- Joins the lifting yoke of a pallet stacker to its four guide blocks.
- Datum: the centre of the four blocks, on their mounting faces.
- Blocks: centres 65 mm either side and 65 mm above and below; each 44 mm wide with four M5 threads, 6 mm deep, at ±16 mm across and ±18 mm along the vertical rail.
- The yoke has a welded pad, 84 mm wide and 140 mm high, not perfectly flat. Four M10 screws come through it at ±31 mm across, 75 mm above and 35 mm below the datum.
- An off-centre stack turns the yoke in the plane of the plate with 363 N m. The weight itself is carried elsewhere.
- 250 mm vertical travel, paper dust.
- One per machine, ten a year.

Four blocks on two rails run freely only if their faces lie in one plane, and a welded yoke cannot promise that. A separate machined plate can. It is laser cut from 12 mm S235 to 190 x 180 mm, then its two block seats are milled 1 mm deep in one setting. Pulled straight against the uneven pad, the plate would bend and take the blocks out of line. So it is screwed to the blocks first, and the pad is bedded on it in epoxy levelling compound; the M10 screws are tightened only when that has set.

The milling leaves a ridge between the seats. One side of it touches the inner edges of two blocks and sets their line. The other side stands 0.5 mm clear, so the second rail can find its own distance.

The turning load puts 363 / (2 x 0.13) = 1.4 kN sideways on each block. The four M10 screws lie 63 mm from their centre and see about 1.4 kN each, which their clamping friction can hold.

The M10 holes are tapped in the plate; the sixteen block holes are 5.5 mm clearance. Zinc plating keeps the seats free of paint.

The model, in CadQuery:

```python
"""Carriage plate. Holds the four blocks in one plane, whatever the yoke's welds have pulled; x is upward."""

import cadquery as cq

CLEAR = {4: 4.5, 5: 5.5, 6: 6.6, 8: 9, 10: 11, 12: 14, 14: 15.5}  # clearance holes, to ISO 273 except for M12
BLOCK_W = 44
BLOCK_HOLES = [(a, b) for a in (-18, 18) for b in (-16, 16)]
LIFT_PAD_SCREWS = [(x, z) for x in (-31, 31) for z in (-55, 55)]
CARRIAGE_PLATE = (190, 180, 12)
PLATE_R, CARRIAGE_SHOULDER = 4, 1
LIFT_RAIL_X = 65
CARRIAGE_Z = 225
LIFT_BLOCK_PITCH = 130
CARRIAGE_SEATS = [(s * CARRIAGE_PLATE[1] / 2, s * (LIFT_RAIL_X - BLOCK_W / 2 - play)) for s, play in ((-1, 0), (1, 0.5))]  # one shoulder is the datum
YOKE_BEAM_Z = 245


def about(middle, size):
    return (middle - size / 2, middle + size / 2)


def seat_blank(size, shoulder, radius=PLATE_R):
    length, width, t = size
    return (
        cq.Workplane("XY", origin=(0, 0, shoulder - t))
        .rect(length, width)
        .extrude(t)
        .edges("|Z")
        .fillet(radius)
    )


def seated_plate(size, shoulder, seats, radius=PLATE_R):
    """A plate with seats milled along x down to z = 0."""
    plate = seat_blank(size, shoulder, radius)
    for ys in seats:
        seat = (
            cq.Workplane("XY", origin=(0, sum(ys) / 2, 0))
            .rect(size[0], abs(ys[1] - ys[0]))
            .extrude(shoulder)
        )
        plate = plate.cut(seat)
    return plate


result = (
    seated_plate(CARRIAGE_PLATE, CARRIAGE_SHOULDER, CARRIAGE_SEATS)
    .copyWorkplane(cq.Workplane("XY", origin=(0, 0, CARRIAGE_SHOULDER)))
    .pushPoints([(x + a, y + b) for x in about(0, LIFT_BLOCK_PITCH) for y in (-LIFT_RAIL_X, LIFT_RAIL_X) for a, b in BLOCK_HOLES])
    .hole(CLEAR[5])
    .copyWorkplane(cq.Workplane("XY", origin=(0, 0, CARRIAGE_SHOULDER)))
    .pushPoints([(YOKE_BEAM_Z + z - CARRIAGE_Z, y) for y, z in LIFT_PAD_SCREWS])
    .hole(10)
)
```
